Each of two lift actuators pushes with 12 kN on the flank of a lifter's boom, through a 16 × 60 mm shoulder screw with an M12 thread, and this part anchors the screw's inner end. From the boom's midplane, the tube's wall ends at 55 mm and a 10 mm cheek plate covers it to 65 mm; the actuator's eye is 37.4 mm wide and centred at 110 mm, and an outer bracket with a 16.25 mm hole supports the screw between 129 and 137 mm. The eye turns on the shoulder as the boom swings, and 300 parts are needed a year.

The screw must be held on both sides of the eye, and must tighten without pinching it. The boss therefore gives it a thread, a shoulder seat and a short bearing length.

It is turned from S355 bar, 40 mm in diameter and 36 mm long. It starts on the boom's wall and passes through the cheek, so the weld to the 10 mm plate takes the thrust. Its end lies at 91 mm, which leaves a 38 mm gap for the eye.

The 60 mm shoulder ends flush with the bracket at 137 mm, so its seat is at 77 mm, 22 mm up the boss. Below that is M12; above it a 16 mm bore supports the shoulder for 14 mm.

The boss takes 12 × 23 / 49 = 5.6 kN of the thrust. Over 16 × 14 mm that is 25 MPa.

The model, in CadQuery:

```python
"""Lift boss. z = 0 lies on the boom's wall, 55 mm from the boom's midplane, and z points outward to the eye."""

import cadquery as cq

BOOM = (110, 110, 5)
PLATE = 10
LIGHT_PLATE = 8
FORK = 38
EYE_PIN = 16
BOOM_SIDE = BOOM[0] / 2
LIFT_X = 110
LIFT_BOSS_D = 40
SHOULDER_LENGTH = 60

CHEEK_OUT = BOOM_SIDE + PLATE
LIFT_BOSS_LENGTH = LIFT_X - FORK / 2 - BOOM_SIDE
LIFT_HOOD_REACH = LIFT_X + FORK / 2 + LIGHT_PLATE - CHEEK_OUT
SHOULDER_SEAT = PLATE + LIFT_HOOD_REACH - SHOULDER_LENGTH
d = LIFT_BOSS_D
length = LIFT_BOSS_LENGTH
seat = SHOULDER_SEAT

body = (
    cq.Workplane("XY")
    .circle(d / 2)
    .extrude(length)
    .faces(">Z")
    .workplane()
    .cboreHole(12, EYE_PIN, length - seat)
    .faces(">Z")
    .edges()
    .chamfer(0.5)
)

result = body
```
